Behind a small hinged door, a plastic staining chamber, the door's hinge and its latch must hold their places to each other on one base, which lies flush in a panel recess 100.8 mm square and 4 deep, with corners of 4 mm radius. From the chamber's middle, that recess runs from y = −48.4 to 52.4 and its M3 screws come from behind at (±45, −42) and (±45, 46). The chamber, 76 × 48, takes M3 screws from the front at (±31, ±17), and its heater and ports stick out backward within 52 × 42; the hinge bracket and latch plate are screwed from behind at (±37, −36.5) and (±13.5, 38), and an M5 × 0.5 switch screws in at (6.5, 37.6). A hand on the open door bends the hinge back with 4.7 N m, stain may drip on it, and 80 are made yearly.

Hinge, seal and latch only line up if one piece locates them all, so every hole is made from the front in a single set-up. The plate is 6061 aluminium, 100 × 100 × 4 mm, milled and then faced to thickness; anodising protects it from drips that are soon wiped off.

A 53 × 44 window lets the heater and ports through with 0.5 and 1 mm to spare, and still leaves the chamber 2 mm of seat above and below and 11.5 at the sides.

The 4.7 N m runs up the two side strips, 47 mm wide together and 41 at the chamber's screw holes. There the stress is 4700 / (41 × 4² / 6) = 43 MPa, low for this alloy. Panel and chamber screws thread straight into the plate. Hinge and latch screws pass through 3.4 mm holes into their own parts.

CAD program (build123d, mm):

```python
"""Chamber plate."""

from build123d import *

BASE_L, BASE_Y0, BASE_Y1, BASE_T, BASE_R = 100, -48, 52, 4, 4
BASE_WINDOW = (53, 44, 4.5)
BASE_SCREWS = [(x, y) for x in (-45, 45) for y in (-42, 46)]
CHAMBER_SCREWS = [(x, y) for x in (-31, 31) for y in (-17, 17)]
HINGE_SCREWS = [(-37, -36.5), (37, -36.5)]
LATCH_Y = 38
KEEPER_SCREWS = [(-13.5, 0), (13.5, 0)]
DOOR_SENSOR_AT = (6.5, LATCH_Y - 0.4)
DOOR_SENSOR_D = 5
CLEAR = {3: 3.4, 4: 4.5, 8: 8.4}
CUT = Mode.SUBTRACT

with BuildPart() as plate:
    with BuildSketch():
        with Locations((0, (BASE_Y0 + BASE_Y1) / 2)):
            RectangleRounded(BASE_L, BASE_Y1 - BASE_Y0, BASE_R)
        RectangleRounded(*BASE_WINDOW, mode=CUT)
    extrude(amount=-BASE_T)
    with Locations(*BASE_SCREWS, *CHAMBER_SCREWS):
        Hole(3 / 2)  # M3
    with Locations(*HINGE_SCREWS, *[(x, LATCH_Y) for x, _ in KEEPER_SCREWS]):
        Hole(CLEAR[3] / 2)
    with Locations(DOOR_SENSOR_AT):
        Hole(DOOR_SENSOR_D / 2)  # M5 x 0.5

result = plate.part
```
